- A child's finger presses this to open a toy claw; a spring shuts the claw again.
- Datum: the upper jaw's pivot, level with the top of the claw's neck.
- Jaw's tail: a round 4 mm in diameter and 4.4 mm wide. Shut, it is 12 mm behind and 5.5 mm below the pivot. Fully open, it is 7.6 mm behind and 10.8 mm below.
- Opening in the neck's top: 4.7 mm wide, from 11.9 to 21.7 mm behind the pivot. The top is 1.2 mm thick; under it, guides carry on the back and both sides of the opening to 14 mm below the pivot, and keep the button upright.
- Spring: 4 mm inside, 5 mm outside, axis 18.5 mm behind, standing 28.8 mm below the pivot. It gives 2.8 N shut and 5.6 N open.
- A hard press must not load the jaws.
- Must not come out of the claw.
- 100,000 a year.

The button moves straight and the tail moves on an arc, so a fork joins them. Its slot is 4.2 mm high for the 4 mm round and 7.4 mm long, because the tail shifts 4.4 mm along it.

The fork juts 4.8 mm forward of the stem, under the neck's top, so the button can't be pulled out. The stem is 9.5 × 4.4 mm and slides in the opening with 0.15 mm a side.

The cap is 10 mm wide, more than the opening. It lands on the neck after 5.3 mm, just as the jaws are fully open, and takes the rest of a hard press.

The lower prong lifts the tail and is 1.7 mm thick. If the jaws are held open, 5.6 N × 7 mm on its 4.4 × 1.7 mm root gives about 18 MPa, roughly half of what ABS bears.

A narrow spigot centres the spring. The whole shape is a flat profile with a cap, so it is injection moulded across its thickness with no side cores.

The model, in FreeCAD:

```python
"""Claw button, its front toward -y. Its fork takes the upper jaw's tail; z = 0 is the middle of the fork, and the jaw's pivot lies at y = -50."""

import math
import FreeCAD as App
import Part
from FreeCAD import Vector

CLAW_NECK = [(-50, -15), (-26, -15, 2), (-24, -9), (-17.5, -9, 2), (-17.5, 7, 2), (-24, 9), (-26, 15, 2), (-50, 15)]
JAW_PIVOT = (-50, 15)
JAW_MOST = 30
JAW_TAIL = (12, -5.5)
TAIL_R = 2
PUSHER_Y, PUSHER_HALF, PUSHER_SPRING_Y = (-38, -28.5), 2.2, -31.5
FORK_GAP, FORK_FLOOR = TAIL_R + 0.1, TAIL_R + 1.8


def turn(u, v, angle, about=(0, 0)):
    c, s = math.cos(math.radians(angle)), math.sin(math.radians(angle))
    return about[0] + u * c - v * s, about[1] + u * s + v * c


def rect(y0, y1, z0, z1, r, x, inset=0.0):
    """A rectangle with rounded corners in the plane at x, moved in by inset."""
    centres = [(y0 + r, z0 + r), (y1 - r, z0 + r), (y1 - r, z1 - r), (y0 + r, z1 - r)]
    rounds = []
    for i, (y, z) in enumerate(centres):
        angles = [math.radians(180 + 90 * i + a) for a in (0, 45, 90)]
        rounds.append([Vector(x, y + (r - inset) * math.cos(a), z + (r - inset) * math.sin(a)) for a in angles])
    edges = []
    for this, following in zip(rounds, rounds[1:] + rounds[:1]):
        edges.append(Part.Arc(*this).toShape())
        edges.append(Part.LineSegment(this[-1], following[0]).toShape())
    return Part.Wire(edges)


def tail_at(opening):
    """Where the upper jaw's tail is when the jaw has opened by so many degrees."""
    return turn(*JAW_TAIL, -opening, JAW_PIVOT)


(front, back), slot, floor = PUSHER_Y, FORK_GAP, -FORK_FLOOR
head = CLAW_NECK[-1][1] - tail_at(JAW_MOST)[1]

outline = [(front - 4.8, -slot), (front - 4.8, floor), (PUSHER_SPRING_Y - 1.1, floor), (PUSHER_SPRING_Y - 1, -slot - 4),
           (PUSHER_SPRING_Y + 1, -slot - 4), (PUSHER_SPRING_Y + 1.1, floor),
           (back, floor), (back, head + 1), (front, head + 1), (front, slot + 1.5), (front - 4.8, slot + 0.9), (front - 4.8, slot),
           (front + 2.6, slot), (front + 2.6, -slot)]
points = [Vector(-PUSHER_HALF, y, z) for y, z in outline]
button = Part.Face(Part.makePolygon(points + points[:1])).extrude(Vector(2 * PUSHER_HALF, 0, 0))

# The head narrows by half a degree toward both ends
cap = (front - 0.5, back + 0.5, head, head + 3.2, 0.8)
halves = [Part.makeLoft([rect(*cap, 0), rect(*cap, s * 5, 5 * math.tan(math.radians(0.5)))], True, True) for s in (-1, 1)]
button = button.multiFuse(halves).removeSplitter()

# The spring's peg is narrower than the fork
for x in (-3, 1.2):
    button = button.cut(Part.makeBox(1.8, 4, floor + slot + 5, Vector(x, PUSHER_SPRING_Y - 2, -slot - 5)))

result = button.removeSplitter()
Part.show(result)
```
